- Job: the plate above the arms of a small quadcopter. It carries the electronics and braces each arm from above.
- Datum: craft centre, arms along ±x and ±y.
- M3 screws on each arm's line: two at 42.5 mm out, 5.5 mm either side, and one at 97.5 mm. Spacers there tie the deck to the arm 6 mm below.
- M3 posts at (±23, ±23) mm. A plug holder on the rear one grips the deck's edges 4 mm from the post's centre, with a corner rounded about it.
- On top: a circuit board 44 mm square with 6 mm chamfers at the centre, and one 13 x 16 mm at (0, 30.5).
- On each arm's line, from 50.5 to 59.5 mm out: a capacitor 6.3 mm across, its axis 1 mm below the deck's underside.
- Rotors: discs 131 mm across above, centred 120 mm out, blowing down.
- Load: 2 N upward at each motor, shared with the arm.
- Twenty a year.

One flat piece does both jobs: a 54 mm square for the electronics, with four strips running out over the arms. Tied at root and tip, strip and arm bend together as a frame, which is far stiffer than either alone.

It is routed from 1.5 mm phenolic laminate and deburred on both sides. The square's corners have a 4 mm radius centred on the posts, as the plug holder needs.

Each strip tapers from about 27 mm at the square to 8.6 mm at the tip. Bracing needs width at the root, while a narrow tip blocks less of the rotor's air. At the tip screw 2.7 mm remains either side of the hole.

The capacitor rises through the plate, so each strip has a slot 15 mm long, 8.4 mm wide at the inner end and 6 mm at the outer. About 3.7 mm of strip is left on each side. The inner corners between strips and square are rounded to 2.5 mm, so that cracks don't start there.

CAD program (FreeCAD, mm):

```python
"""Deck."""

import math
import FreeCAD as App
import Part
from FreeCAD import Vector

ARMS = {"rear right": 0, "front right": 90, "front left": 180, "rear left": 270}
PLATE = 1.5
M3_CLEAR = 3.2
ROOT_R, ROOT_PITCH = 42.5, 11
TIP_R = 97.5
CORNER = 23
DECK_W, DECK_CORNER_R, DECK_NOTCH_R = 54, 4, 2.5
STRIP_TIP_W, STRIP_SIDE_R = 8.6, 280
SLOT_INNER, SLOT_OUTER = (52.7, 4.2), (60.5, 3)  # centre and radius of each end


def turned(point, angle):
    """A point, or a hole, carried round the craft's middle."""
    c, s = math.cos(math.radians(angle)), math.sin(math.radians(angle))
    return Vector(point[0] * c - point[1] * s, point[0] * s + point[1] * c, 0)


def on_each_arm(*points):
    return [turned(p, angle) for angle in ARMS.values() for p in points]


ROOT_PAIR = [(ROOT_R, -ROOT_PITCH / 2), (ROOT_R, ROOT_PITCH / 2)]
ROOTS, TIPS, CORNERS = on_each_arm(*ROOT_PAIR), on_each_arm((TIP_R, 0)), on_each_arm((CORNER, CORNER))


def arc(a, b, c):
    return Part.Arc(a, b, c).toShape()


def capacitor_slot():
    (x0, r0), (x1, r1) = SLOT_INNER, SLOT_OUTER
    lean = math.asin((r0 - r1) / (x1 - x0))
    a, b = (Vector(x + r * math.sin(lean), r * math.cos(lean), 0) for x, r in (SLOT_INNER, SLOT_OUTER))
    c, d = Vector(b.x, -b.y, 0), Vector(a.x, -a.y, 0)
    wire = Part.Wire([
        Part.LineSegment(a, b).toShape(),
        arc(b, Vector(x1 + r1, 0, 0), c),
        Part.LineSegment(c, d).toShape(),
        arc(d, Vector(x0 - r0, 0, 0), a),
    ])
    return Part.Face(wire).extrude(Vector(0, 0, PLATE))


def strip_half_width(x):
    """Half the width of an arm's strip at x, on its hollow side arcs."""
    return tip + STRIP_SIDE_R - math.sqrt(STRIP_SIDE_R**2 - (TIP_R - x) ** 2)


def upright_edges(shape, radius):
    """The edges through the plate's thickness at this distance from the middle."""
    return [
        e for e in shape.Edges
        if abs(e.CenterOfMass.z - PLATE / 2) < 0.001
        and abs(math.hypot(e.CenterOfMass.x, e.CenterOfMass.y) - radius) < 0.01
    ]


half, tip = DECK_W / 2, STRIP_TIP_W / 2
root = strip_half_width(half)
middle = (half + TIP_R) / 2
side = strip_half_width(middle)

outline = []
for angle in ARMS.values():
    a, b, c, d, e, f, g = (turned(p, angle) for p in ((half, -root), (TIP_R, -tip), (TIP_R + tip, 0), (TIP_R, tip), (half, root), (half, half), (root, half)))
    outline += [
        arc(a, turned((middle, -side), angle), b),
        arc(b, c, d),
        arc(d, turned((middle, side), angle), e),
        Part.LineSegment(e, f).toShape(),
        Part.LineSegment(f, g).toShape(),
    ]
deck = Part.Face(Part.Wire(outline)).extrude(Vector(0, 0, PLATE))
deck = deck.makeFillet(DECK_CORNER_R, upright_edges(deck, math.hypot(half, half)))
deck = deck.makeFillet(DECK_NOTCH_R, upright_edges(deck, math.hypot(half, root)))

slot = capacitor_slot()
slots = [slot.rotated(Vector(0, 0, 0), Vector(0, 0, 1), angle) for angle in ARMS.values()]
holes = [Part.makeCylinder(M3_CLEAR / 2, PLATE + 2, p - Vector(0, 0, 1)) for p in ROOTS + CORNERS + TIPS]

result = deck.cut(slots + holes)
Part.show(result)
```
